Everything in the left track pod of a small home robot is mounted on this plate. Positions are rearward and up from the floor under the drive wheel. The idlers turn at (-50.8, 22) and (50.8, 22), the drive wheel at (0, 57). On the outer side sit the front axle's 9.94 mm foot, a bearing sleeve with an 8.96 mm spigot at the drive wheel, and M3 cover posts at (-22, 25.5), (22, 21) and (23, 46.5). The rear axle's tongue, 7 mm long and 5 mm high, must slide 4 mm forward and 1 mm back without turning. On the inner side are the motor, with M3 threads 17 mm apart in a level line, and a mounting block with M3 threads at (3.5, 36), (32.5, 36) and (18, 31). The belt runs 4.5 mm outside the plate's inner face; its outside is 22 mm from the wheel centres. One idler can take 120 N from the floor, 18 mm out from the inner face. 2,000 a year.

A flat plate holds all three wheels in one plane and needs no tool, which suits 2,000 a year. I cut it by laser from 3 mm 6061-T6, which leaves 1.5 mm to the belt. The 120 N twists it with 120 x 16.5 = 1,980 N mm; across about 30 mm of sound plate at the front axle that is 3 x 1,980 / (30 x 9) = 22 MPa of shear.

The outline follows the wheels at 17 mm radius. It therefore stays 5 mm inside the belt's outer face and clear of the floor. Between the idlers the lower edge rises to 14.5 mm, with 6 mm blends.

The rear axle gets a slot of 12 x 5.2 mm: the tongue's 7 mm plus 5 mm of travel, and 0.2 mm of play on its flats. A recess 10 mm across and 0.6 mm deep locates the front axle's foot. A 9 mm hole takes the sleeve. The spigot has only 0.04 mm of clearance and the laser holds about 0.1 mm, so this hole is cut at 8.7 mm and reamed to 9 H7; the recess is milled. Screws for posts and front axle are countersunk from the inner face, those for the block from the outer.

CAD program (CadQuery, mm):

```python
"""Left pod plate."""

import math

import cadquery as cq

LEFT, RIGHT = 1, -1
SIDES = (LEFT, RIGHT)
M3_CLEAR = 3.4
M3_SINK = 6.8
PLATE_T = 3
HALF_BASE, IDLER_Z, DRIVE_Z = 50.8, 22, 57  # they make the belt's pitch line 345 long
WHEELS = [(-HALF_BASE, IDLER_Z), (HALF_BASE, IDLER_Z), (0, DRIVE_Z)]  # front, rear, drive
LOBE_R, PLATE_EDGE_Z, LOBE_BLEND = 17, 14.5, 6
SHROUD_POSTS = [(-22, 25.5), (22, 21), (23, 46.5)]
AXLE_FOOT_D = 10
AXLE_RECESS = 0.6
TONGUE_D = 7
TONGUE_FLATS = 5
SLOT_PLAY = 0.2
TENSION_TRAVEL = (-4, 1)
SLEEVE_PILOT = 9
MOTOR_HOLES = 17
MOUNT_L = 36
MOUNT_Z = 34.5
MOUNT_SIDE_HOLES = [(-14.5, 1.5), (14.5, 1.5), (0, -3.5)]

MOUNT_AT = (MOUNT_L / 2, MOUNT_Z)
MOUNT_SCREWS = [(MOUNT_AT[0] + x, MOUNT_Z + z) for x, z in MOUNT_SIDE_HOLES]
MOTOR_SCREWS = [(side * MOTOR_HOLES / 2, DRIVE_Z) for side in SIDES]


def plate_blank():
    """The plate's outline: lobes round the three wheels, with a raised lower edge between the idlers."""
    rise = DRIVE_Z - IDLER_Z
    run = math.hypot(HALF_BASE, rise)
    dx, dy = LOBE_R * rise / run, LOBE_R * HALF_BASE / run  # from a wheel to where the sloping edge touches its lobe
    edge_x = HALF_BASE - math.sqrt(LOBE_R**2 - (IDLER_Z - PLATE_EDGE_Z) ** 2)
    return (
        cq.Workplane("XY")
        .moveTo(-edge_x, PLATE_EDGE_Z)
        .lineTo(edge_x, PLATE_EDGE_Z)
        .threePointArc((HALF_BASE + LOBE_R, IDLER_Z), (HALF_BASE + dx, IDLER_Z + dy))
        .lineTo(dx, DRIVE_Z + dy)
        .threePointArc((0, DRIVE_Z + LOBE_R), (-dx, DRIVE_Z + dy))
        .lineTo(-HALF_BASE - dx, IDLER_Z + dy)
        .threePointArc((-HALF_BASE - LOBE_R, IDLER_Z), (-edge_x, PLATE_EDGE_Z))
        .close()
        .extrude(PLATE_T)
        .edges("|Z")
        .edges("<Y")
        .fillet(LOBE_BLEND)
    )


# the rear axle's slot
slot = (
    cq.Workplane("XY")
    .box(
        TONGUE_D + TENSION_TRAVEL[1] - TENSION_TRAVEL[0],
        TONGUE_FLATS + SLOT_PLAY,
        PLATE_T,
        centered=(True, True, False),
    )
    .edges("|Z")
    .fillet(1)
    .translate((HALF_BASE + sum(TENSION_TRAVEL) / 2, IDLER_Z, 0))
)

top = cq.Workplane("XY", origin=(0, 0, PLATE_T))
bottom = cq.Workplane(cq.Plane(origin=(0, 0, 0), xDir=(1, 0, 0), normal=(0, 0, -1)))  # its y points down the plate

plate = (
    plate_blank()
    .cut(slot)
    .copyWorkplane(top)
    .pushPoints(MOTOR_SCREWS)
    .hole(M3_CLEAR)
    .copyWorkplane(bottom)
    .pushPoints([(x, -y) for x, y in (*SHROUD_POSTS, WHEELS[0])])
    .cskHole(M3_CLEAR, M3_SINK, 90)
    .copyWorkplane(top)
    .pushPoints(MOUNT_SCREWS)
    .cskHole(M3_CLEAR, M3_SINK, 90)
    .copyWorkplane(top)
    .pushPoints([WHEELS[2]])
    .hole(SLEEVE_PILOT)
    .copyWorkplane(top)
    .pushPoints([WHEELS[0]])
    .circle(AXLE_FOOT_D / 2)
    .cutBlind(-AXLE_RECESS)  # locates the front axle's foot
)

result = plate
```
